- Trim ring round each ear of a toy robot, in a second colour.
- The head is a ball of radius 23.5 mm and half height 21.5 mm, split into front and rear halves through the ears. The ring is cemented to the front half alone, so that the head opens once the ears are prised off.
- The ear's axis passes through a point 21.8 mm out and 9.8 mm up from the ball's centre, and points outward, 19° upward. That point is the datum along the axis.
- Round the axis the ball is cut almost flat, to a shallow cone that lies 1.2 mm below the datum at 4.4 mm from the axis and would lie 1.45 mm below it at 10.5 mm. The cut ends 1.4 mm from the axis toward the crown and 9.3 mm from it on the opposite side; beyond that the ball itself lies lower.
- A round cap, 9 mm across, fills the middle; its rim lies 0.1 mm below the datum, and the ring must hide its edge.
- A headband, 5 mm wide and 1.1 mm thick, comes down from the crown to 8.4 mm from the ear's axis, and must end under or in the ring.
- No load but handling and drops; no sharp edges.
- One shape must serve left and right: 400,000 a year.

Seen from outside this is a plain ring, but its underside has to follow both the flat and the ball around it. The underside is therefore cut to those two surfaces with 0.04 mm left for cement, and the ring sits down without a visible gap.

The bore is 9.2 mm, 0.1 mm clear of the cap all round, with a small chamfer at the top. The face is 15 mm across. From there the flank widens at 28° down to the ball. Toward the crown, where the ball lies lower, this slope stops at 18.6 mm across and a skirt runs on at 2.7° for up to 1.2 mm. So the flank leaves the mould freely and gives fingers no edge to lift. The bore and the notch's walls are drawn without draft; they must be given 0.5°, which shifts them by 0.02 mm at most. The outer rim is rounded by 0.7 mm.

A notch 5.2 mm wide on the side toward the crown takes the headband's end and also sets the ring's angle. The ring is symmetrical about the head's split, so one cavity shape fits both ears.

It is moulded in coloured ABS, which cements well and needs no paint. The gate is at the foot of the flank.

CAD program (build123d, mm):

```python
"""Ear ring."""

import math
from build123d import *

SUB = Mode.SUBTRACT
LEFT = 1


def tan(degrees):
    return math.tan(math.radians(degrees))


head_r = 23.5
head_half_height = 21.5
ear_at, ear_tilt, ear_r, ear_flare, ear_skirt, ear_cap_r, ear_sunk = (21.8, 9.8), 19, 7.5, 28, 9.3, 4.5, 1.2
band_width = 5


def block(xs, ys, zs):
    return Solid.make_box(max(xs) - min(xs), max(ys) - min(ys), max(zs) - min(zs), Plane((min(xs), min(ys), min(zs))))


def spun(points, axis=Axis.Z, seam=0):
    """An outline of (x, z) turned about the z or x axis."""
    return Solid.revolve(Face(Wire.make_polygon([(x, 0, z) for x, z in points])), 360, axis).rotate(axis, seam)


def ball(grow=0.0, seam=90):
    """The head's flattened ball, grown or shrunk."""
    arc = Edge.make_ellipse(head_r + grow, head_half_height + grow, Plane.XZ, -90, 90)
    return Solid.revolve(Face(Wire([arc, Edge.make_line(arc @ 1, arc @ 0)])), 360, Axis.Z).rotate(Axis.Z, seam)


def at_ear(side):
    return Rot(0, 0, 90 - 90 * side) * Pos(ear_at[0], 0, ear_at[1]) * Rot(0, 90 - ear_tilt, 0)


def ear_flat(lift=0.0, seam=45):
    """What is taken off the ball to seat an ear's ring and cap."""
    return spun([(0, 3), (0, lift - ear_sunk + 0.15), (1, lift - ear_sunk + 0.15), (ear_cap_r - 0.1, lift - ear_sunk), (ear_r + 3, lift - ear_sunk - 0.25), (ear_r + 3, 3)], seam=seam)


depth = 5.5
with BuildPart() as ring:
    with BuildSketch(Plane.XZ) as section:
        Polygon((ear_cap_r + 0.1, -depth), (ear_skirt + 0.1, -depth), (ear_skirt, (ear_r - ear_skirt) / tan(ear_flare)), (ear_r, 0), (ear_cap_r + 0.5, 0), (ear_cap_r + 0.1, -0.3), align=None)
        fillet(section.vertices().group_by(Axis.Y)[-1].sort_by(Axis.X)[-1], 0.7)
    revolve(axis=Axis.Z)
    add((at_ear(LEFT).inverse() * ball(0.04)) - ear_flat(0.04), mode=SUB)
    add(block((-12, -8.3), (-band_width / 2 - 0.1, band_width / 2 + 0.1), (-depth, 0)), mode=SUB)  # notch for the headband's end

result = ring.part
```
